Design the hub of a floor robot's drive wheel. The finished wheel is 66 mm across and 16 mm wide, with a soft tyre whose lugs are 2.5 mm deep.

All distances run along the axle from the outer face of its bearing, toward the wheel.
- The tyre lies from -1.4 to 14.6.
- Axle: 5 mm steel with a flat 2.0 mm from its centre. It ends at 10.0 and is tapped M2.5.
- The bearing's inner ring is 6.9 mm across. The hub has to press on it, because that clamps the whole axle together.
- Round the bearing the gear case has a 15 mm boss that reaches to 1.5. Beyond the bearing, the boss's hole is 9 mm across.

Up to 21 N rests on the wheel, and it turns with up to 0.4 N m. Nothing may stick out beyond the tyre's free side. Water, detergent and grit. 40,000 a year; each robot has two.

PA6 with 30% glass is strong and can go back into a mould to have the tyre formed on it, so the hub is injection moulded. Its rim is 55 mm across, which leaves 3 mm of tyre under the lugs. A 58 mm flange, 1.2 mm thick, stops the tyre from walking off at the free side.

The hub is a cup with a 2 mm web on the free side, open toward the case, so the bearing's boss fits inside. Six ribs, 1.4 mm thick, stiffen the web; they end 4.1 mm short of that boss.

The centre narrows to 6.8 mm and touches only the bearing's inner ring. The socket is 0.4 mm deeper than the axle's end, so that the M2.5 screw clamps the ring and not the axle. Its head lies in a recess 2.8 mm deep, on a floor of 1.4 mm. The socket's depth and the place of the axle's end can each be 0.1 mm out: with only 0.1 mm between them the hub could land on the axle and leave the ring loose, but with 0.4 mm at least 0.2 mm is left.

The flat bears over 9 mm, where 0.4 N m puts about 30 MPa on it on average and twice that at its edge. Plain PA6 is too weak for that, as it yields at about 40 MPa when wet; with 30% glass it bears about 100 MPa. The socket has no draft: 0.6 degrees would leave the flat about 0.1 mm clear at the mouth, and the load would gather at the axle's end. The round runs straight too, because it takes the flat's counterforce. The socket's core is polished lengthwise, so that the hub comes off it, and is ground to size after the first mouldings, so that the hub slides onto the axle without play.

The model, in CadQuery:

```python
"""Hub. Z runs along the axle toward the gear case. The bearing's outer face lies at z = -2, so the brief's distance d is at z = -2 - d."""

from math import sqrt
import cadquery as cq

THIN = 2
DRAFT = 0.6
TYRE_W = 16
BEARINGS_AT = (-2, 11.5)
AXLE_D = 5
AXLE_FLAT = 2
AXLE_ENDS = (-12, 17.5)
AXLE_TAP = 2.5
HUB_WEB = -13.8

HUB_D, TYRE_Z = 55, (-0.6 - TYRE_W, -0.6)


def axle_socket():
    """It has no draft, so that the flat bears over its whole length, and is 0.4 deeper than the axle's end, so that the hub lands on the bearing's ring."""
    r, tip, end = AXLE_D / 2, BEARINGS_AT[0], AXLE_ENDS[0] - 0.4
    half = sqrt(r**2 - AXLE_FLAT**2)
    keyed = (
        cq.Workplane("XY", origin=(0, 0, end))
        .moveTo(-half, AXLE_FLAT)
        .threePointArc((0, -r), (half, AXLE_FLAT))
        .close()
        .extrude(-end)
    )
    lead = (
        cq.Workplane("XZ")
        .polyline([(0, tip), (r + 0.4, tip), (r, tip - 0.4), (r, tip - 1), (0, tip - 1)])
        .close()
        .revolve(360, (0, 0), (0, 1))
    )
    tap = cq.Workplane("XY", origin=(0, 0, -20)).circle((AXLE_TAP + 0.3) / 2).extrude(20)
    return keyed.union(lead).union(tap)


def make_hub():
    r, (z0, z1), tip = HUB_D / 2, TYRE_Z, BEARINGS_AT[0]
    hub = (
        cq.Workplane("XZ")
        .polyline([
            (0, HUB_WEB), (3, HUB_WEB), (3.1, z0), (r + 1.5, z0), (r + 1.5, z0 + 1.2), (r + 0.1, z0 + 1.2),
            (r - 0.1, z1), (r - 2.2, z1), (r - 2.4, z0 + THIN),
            (4.7, z0 + THIN), (4.5, tip - 2.4), (3.42, tip - 2), (3.4, tip), (0, tip),
        ])
        .close()
        .revolve(360, (0, 0), (0, 1))
    )
    for corner, radius in ((r - 2.4, 1), (4.7, 0.5)):
        hub = (
            hub.edges("%CIRCLE")
            .filter(lambda e: abs(e.radius() - corner) < 0.01 and abs(e.Center().z - z0 - THIN) < 0.01)
            .fillet(radius)
        )
    ribs = (
        cq.Workplane("XY", origin=(0, 0, z0 + 1))
        .polarArray((3.6 + r - 1) / 2, 0, 360, 6)
        .rect(r - 1 - 3.6, 1.4)
        .extrude(8, taper=DRAFT)
    )
    return hub.union(ribs).cut(axle_socket())


result = make_hub()
```
